Inductive sensors along a gantry's beam detect a thin steel flag that travels with the carriage. The flag would hit them if it were screwed straight to the carriage, so this part sets it further out.

- Carriage: an upright edge, 15 mm high, with two M4 threads at mid-height, 10 mm apart. The edge ends 12 mm beyond the threads' middle.
- Sensors: their faces stand 4.1 mm further out than that edge.
- Flag: mild steel, 3 mm thick, 22 mm wide at its screws, with matching holes.
- The sensors switch surely up to 3.2 mm. At least 1 mm of air must remain for play and dust.
- M4 x 16 screws go through flag and part and need 6 mm of thread in the carriage.
- 90 a year.

The thickness is the whole question. The flag's inner face must lie between 5.1 and 7.3 mm from the carriage's edge. Plate of 6.35 mm falls near the middle and leaves 2.2 mm of air to the sensors: 1 mm below their sure range, and more than the least gap asked for.

With the 3 mm flag on top, an M4 x 16 still reaches 6.6 mm into the carriage.

The outline follows what it lies between, 22 mm wide like the flag and 15 mm high like the edge, so the flag is backed over its full width and can't tilt. The corners are rounded by 3 mm. Two plain 4.5 mm holes, 10 mm apart, let the screws through.

I make it from S235, laser cut, tumbled and zinc plated. One solid piece is easier to fit than two loose sleeves. It too comes loose whenever the flag is taken off, but then there is only one piece to hold in line with the screws.

The model, in CadQuery:

```python
"""Flag spacer."""

import cadquery as cq

CLEAR = {4: 4.5, 5: 5.5, 6: 6.6, 8: 9.0, 10: 11.0, 12: 13.5}  # ISO 273 medium
PLATE_T = 15
PLATE_CORNER = 3
FLAG_W = 22
FLAG_BOLTS = 10
FLAG_SPACER_T = 6.35  # the mild steel blade passes 2.2 from sensors that switch surely to 3.2


def row(pitch, count, middle=0):
    return [middle + (k - (count - 1) / 2) * pitch for k in range(count)]


FLAG_SCREWS = [(u, 0) for u in row(FLAG_BOLTS, 2)]
width = FLAG_W
length = PLATE_T
thickness = FLAG_SPACER_T
radius = PLATE_CORNER
holes = [(CLEAR[4], FLAG_SCREWS)]

plate = (
    cq.Workplane("XY")
    .rect(width, length)
    .extrude(thickness)
    .edges("|Z")
    .fillet(radius)
)
for d, points in holes:
    plate = plate.cut(
        cq.Workplane("XY").pushPoints(points).circle(d / 2).extrude(thickness)
    )

result = plate
```
